This is the lower half of a desktop motor controller's case, 130 × 130 mm, on which the circuit board is mounted. Positions run from the case's centre. The board measures 104 × 124 mm, is 1.6 mm thick and has M2 holes at (±47, ±43) and (-8, 43); soldered leads stand out beneath it. Six plugs enter through the rear wall, at +y, and need room down to 1.5 mm below the board's underside. Their openings in the lid are centred at x = -45, -31, -14.5, 3, 20.5 and 38 and are 11, 12, 15, 15, 15 and 15 mm wide. The lid meets this part 2.1 mm above that underside, and its M3 screws at (±59, ±59) reach 3.5 mm below the joint. Four 10 mm rubber feet are glued on at (±47, ±47). Controllers are stacked on a desk, so the case should be low and rigid. The yearly number is 120.

For 120 cases a year a mould or casting tool cannot be paid off, so I mill a shallow tray from 6061-T6 plate, tumble it and anodise it.

The tray is 6.5 mm high. Its floor is 1.5 mm thick and five 6 mm posts rise to 4.4 mm, which leaves 2.9 mm under the board for the soldered leads. The fifth post, in the middle of the rear row, supports the board on the side where plugs are pushed in. The posts are tapped through the floor, so an M2 × 5 has 3.4 mm of thread and does not come out below.

The walls are 2.5 mm thick and leave 0.5 mm at the board's ends. The corners stay solid to full height, which gives the lid's M3 screws metal to bite in. The rear wall is cut down to 2.9 mm above the underside at each plug.

The part in CadQuery (millimetres):

```python
"""Controller base."""

import cadquery as cq

M2 = 2
M3 = 3
WIDE_R = 3.5
EDGE_BREAK = 0.2  # chamfer on the outer edges of the top and the underside
BOX_W = 130
BOX_R = 4
BOX_SCREW = 59
BOX_WALL = 2.5
BOX_BOSS = 10.5
CONTROL_BASE_T = 6.5
CONTROL_SKIN = 1.5
CONTROL_BOARD_Z = 4.4
CONTROL_POSTS = [(-47, -43), (47, -43), (-47, 43), (47, 43), (-8, 43)]
BOARD_POST_D = 6
CONTROL_PORTS = {"supply": (-45, 11, 11), "usb": (-31, 12, 5.5), **{name: (-14.5 + 17.5 * k, 15, 6.5) for k, name in enumerate(("link", "axis 1", "axis 2", "axis 3"))}}  # x, width, height in the lid
PORT_FLOOR_Z = 2.9


def corners(x):
    return [(sx * x, sy * x) for sx in (-1, 1) for sy in (-1, 1)]


def top(z):
    return cq.Workplane("XY", origin=(0, 0, z))


def box_room(z, height):
    """The inside of a case, with a boss in each corner."""
    inner, boss = BOX_W / 2 - BOX_WALL, BOX_W / 2 - BOX_BOSS
    return (
        top(z)
        .rect(2 * inner, 2 * boss)
        .extrude(height)
        .union(top(z).rect(2 * boss, 2 * inner).extrude(height))
        .edges("|Z")
        .fillet(WIDE_R)
    )


def port(x, wide):
    return (
        top(PORT_FLOOR_Z)
        .center(x, (BOX_W - BOX_WALL) / 2)
        .rect(wide, BOX_WALL)
        .extrude(CONTROL_BASE_T)
    )


base = (
    cq.Workplane("XY")
    .rect(BOX_W, BOX_W)
    .extrude(CONTROL_BASE_T)
    .edges("|Z")
    .fillet(BOX_R)
    .faces("|Z")
    .edges()
    .chamfer(EDGE_BREAK)
)
base = base.cut(box_room(CONTROL_SKIN, CONTROL_BASE_T))
base = base.union(
    top(CONTROL_SKIN)
    .pushPoints(CONTROL_POSTS)
    .circle(BOARD_POST_D / 2)
    .extrude(CONTROL_BOARD_Z - CONTROL_SKIN)
)
for x, wide, _ in CONTROL_PORTS.values():  # for the plugs
    base = base.cut(port(x, wide))
base = base.copyWorkplane(top(CONTROL_BOARD_Z)).pushPoints(CONTROL_POSTS).hole(M2)
base = base.copyWorkplane(top(CONTROL_BASE_T)).pushPoints(corners(BOX_SCREW)).hole(M3)

result = base
```
